Design the housing that carries one side of a sliding carriage on its guide shaft. Two are used per machine, 600 a year.

Datum: the shaft's axis, and across it the centre line of the arm that passes through the carriage. The carriage's own middle lies at +10 mm.

- It holds two self-aligning ball bushings, 31.75 mm outside and 41.3 mm long, as far apart as its length allows. Each needs a locking screw from the side.
- The carriage's face lies 25 mm from the axis. It has four M5 threads, 15 mm deep, 20.5 mm either side of the axis, at -20 and +40 mm along it.
- A thin cover closes each end. With both covers the length is 110 mm, from -60 to +50 mm, because bumpers meet them.
- A fixed bar passes 36 mm from the axis, on the side away from the carriage.
- Blows of 0.45 kN act across the shaft, parallel to the carriage's face.
- Warm, dusty air.

Both bushings must share one axis, so the housing is a single milled block of 6061 with a 31.75 mm bore cut right through in one pass. It is 107 mm long, which leaves 1.5 mm for each cover and puts the bushings' centres 65.7 mm apart.

The side away from the carriage is rounded to a 28 mm radius about the shaft. That leaves 12 mm of wall round the bore and 8 mm to the fixed bar. Below the axis the block is square, 56 mm wide, and stands flat on the carriage.

Four M5 screws pass from the round side. Their heads sit in counterbores whose floors lie 15 mm below the crown, where the curve still gives them a full seat. The screw holes leave 1.9 mm to the bore.

One M5 thread from the side reaches each bushing for its locking screw. Two M3 threads in each end, below the bore, hold the covers.

The model, in build123d:

```python
"""Bushing block."""

from collections import namedtuple
from build123d import *

INCH = 25.4
X, Y, Z = Vector(1, 0, 0), Vector(0, 1, 0), Vector(0, 0, 1)
LEAD = 0.5  # lead-in of the bore, at its -Y end
GUIDE_Z = 97
CARRIAGE_H = 144
SLIDER_W, SLIDER_L, SLIDER_Y, SLIDER_SCREW_X, SLIDER_SCREW_Y, SLIDER_SET_PITCH = 56, 110, -5, 20.5, (-20, 40), 55
RETAINER_T = 1.52
RETAINER_SCREW = (12, -20)
LINER_OD = 1.25 * INCH


def span(width, middle=0):
    return middle - width / 2, middle + width / 2


Bore = namedtuple("Bore", "at along d depth through tap pitch tap_depth seat seat_depth lead fit", defaults=(0, 0, 0, 0, 0, 0, False))
PITCH = {3: 0.5, 4: 0.7, 5: 0.8, 6: 1, 8: 1.25, 10: 1.5, 12: 1.75, 16: 2}
TAP_DRILL = {3: 2.5, 4: 3.3, 5: 4.2, 6: 5, 8: 6.8, 10: 8.5, 12: 10.2, 16: 14}
CLEARANCE = {3: 3.4, 4: 4.5, 5: 5.5, 6: 6.6, 8: 9, 10: 11, 16: 17.5}
COUNTERBORE = {3: 6.5, 4: 8, 5: 9.5, 6: 11, 8: 14.5}


def clear(m, depth, along, points, seat=0):
    return [Bore(Vector(p), along, CLEARANCE[m], depth, True, seat=COUNTERBORE[m] if seat else 0, seat_depth=seat) for p in points]


def tapped(m, depth, along, points, through=False, pitch=None):
    drill = round(m - pitch, 1) if pitch else TAP_DRILL[m]
    pitch = pitch or PITCH[m]
    return [Bore(Vector(p), along, drill, depth + (0 if through else 3 * pitch), through, m, pitch, depth) for p in points]


def reamed(d, depth, along, points, through=True, lead=LEAD):
    return [Bore(Vector(p), along, d, depth, through, lead=lead, fit=True) for p in points]


def drill(holes):
    tools = []
    for h in holes:
        mouth = Plane(h.at, z_dir=h.along)
        tools += [Solid.make_cylinder(d / 2, deep, mouth) for d, deep in ((h.d, h.depth), (h.tap, h.tap_depth), (h.seat, h.seat_depth)) if d]
        if h.fit and not h.through and h.d < 12:
            tools.append(Solid.make_cylinder(round(h.d - 0.2, 1) / 2, h.depth + 1, mouth))  # the drill runs on under the reamer
        if h.lead:
            tools.append(Solid.make_cone(h.d / 2 + h.lead, h.d / 2, h.lead, mouth))
    add(tools, mode=Mode.SUBTRACT)


def at_x(x, points):
    return [(x, u, v) for u, v in points]


def at_y(y, points):
    return [(u, y, v) for u, v in points]


def at_z(z, points):
    return [(u, v, z) for u, v in points]


def grid(us, vs):
    return [(u, v) for u in us for v in vs]


SLIDER_SPOTS = grid(span(2 * SLIDER_SCREW_X), SLIDER_SCREW_Y)
SLIDER_DROP = GUIDE_Z - CARRIAGE_H / 2
SLIDER_SCREWS = clear(5, SLIDER_W / 2 + SLIDER_DROP, -Z, at_z(SLIDER_W / 2, SLIDER_SPOTS), seat=15)
SLIDER_SETS = tapped(5, 13, -X, at_x(SLIDER_W / 2, grid(span(SLIDER_SET_PITCH, SLIDER_Y), [0])), through=True)
SLIDER_ENDS = span(SLIDER_L - 2 * RETAINER_T, SLIDER_Y)
RETAINER_SPOTS = grid(span(2 * RETAINER_SCREW[0]), [RETAINER_SCREW[1]])
SLIDER_HOLES = (SLIDER_SCREWS + SLIDER_SETS + reamed(LINER_OD, SLIDER_ENDS[1] - SLIDER_ENDS[0], Y, [(0, SLIDER_ENDS[0], 0)])
                + [h for y, way in zip(SLIDER_ENDS, (Y, -Y)) for h in tapped(3, 6, way, at_y(y, RETAINER_SPOTS))])


def slider_section(inset=0.0):
    with BuildSketch(Plane.XZ) as section:
        Circle(SLIDER_W / 2 - inset)
        Rectangle(SLIDER_W, SLIDER_W, align=(Align.CENTER, Align.MAX), mode=Mode.SUBTRACT)
        Rectangle(SLIDER_W - 2 * inset, SLIDER_DROP - inset, align=(Align.CENTER, Align.MAX))
    return section.sketch


with BuildPart() as slider:
    extrude(Pos(0, SLIDER_ENDS[0], 0) * slider_section(), SLIDER_ENDS[1] - SLIDER_ENDS[0], dir=Y)
    drill(SLIDER_HOLES)

result = slider.part
```
